Two of these soften the end stops of a 32 mm air cylinder, one on each face of the piston, so 20,000 are needed a year.
- The piston has a hub 20 across and 1.4 high, with a neck at its foot 19 across and 0.8 wide. The part is fitted by hand and must stay on.
- The face it strikes is a flat metal ring, about 21.8 to 29.2 across. At first touch the piston face is 2.2 mm from it.
- Each stop brings up to 0.29 J, with up to 804 N of air thrust behind it. Hub and metal must not meet.
- When the cylinder starts back, air arriving round the outside must get between the faces.
- Grease, -10 to 60 °C.

Urethane stands repeated blows and grease, and TPU can be moulded in one shot with its snap lip, which suits 20,000 a year.

The ring is 29 across and 2.2 thick. It leaves 1.5 mm to the bore all round, into which it can bulge. A lip 0.7 thick with a 19 mm hole snaps into the neck. Above it the ring opens to 20.6 and clears the hub.

About 250 mm² bears on the metal. I estimate 0.7 mm of squeeze, still to be tested. That leaves the hub 0.1 mm short of the metal's plane, and the 21.8 opening lets it go further.

Four radial grooves, 2 wide and 0.5 deep, let air under the seated face. The back is flat, so the mould parts there, and the sides have 2 degrees of draft.

The part in OpenSCAD (millimetres):

```openscad
// Bumper. z = 0 lies on the piston.

$fn = 180;
eps = 0.01;

HUB_NECK_D = 19;
BUMPER_OD = 29;
BUMPER_T = 2.2;
BUMPER_RELIEF_D = 20.6;
BUMPER_DRAFT = 2;  // leaves it room to bulge in the bore
BUMPER_LIP = 0.7;
// let air under a seated bumper
BUMPER_VENTS = 4;
BUMPER_VENT_W = 2;
BUMPER_VENT_DEEP = 0.5;

r = BUMPER_OD / 2;
relief = BUMPER_RELIEF_D / 2;
lip = HUB_NECK_D / 2;

module ring() {
    rotate_extrude()
        polygon([
            [lip, 0],
            [r, 0],
            [r - BUMPER_T * tan(BUMPER_DRAFT), BUMPER_T],
            [relief + (BUMPER_T - BUMPER_LIP) * tan(BUMPER_DRAFT), BUMPER_T],
            [relief, BUMPER_LIP],
            [lip, BUMPER_LIP]
        ]);
}

module vents() {
    for (i = [0 : BUMPER_VENTS - 1])
        rotate([0, 0, 45 + i * 360 / BUMPER_VENTS])
            translate([(r + relief) / 2 - (r - lip) / 2, -BUMPER_VENT_W / 2, BUMPER_T - BUMPER_VENT_DEEP])
                cube([r - lip, BUMPER_VENT_W, BUMPER_VENT_DEEP + eps]);
}

difference() {
    ring();
    vents();
}
```
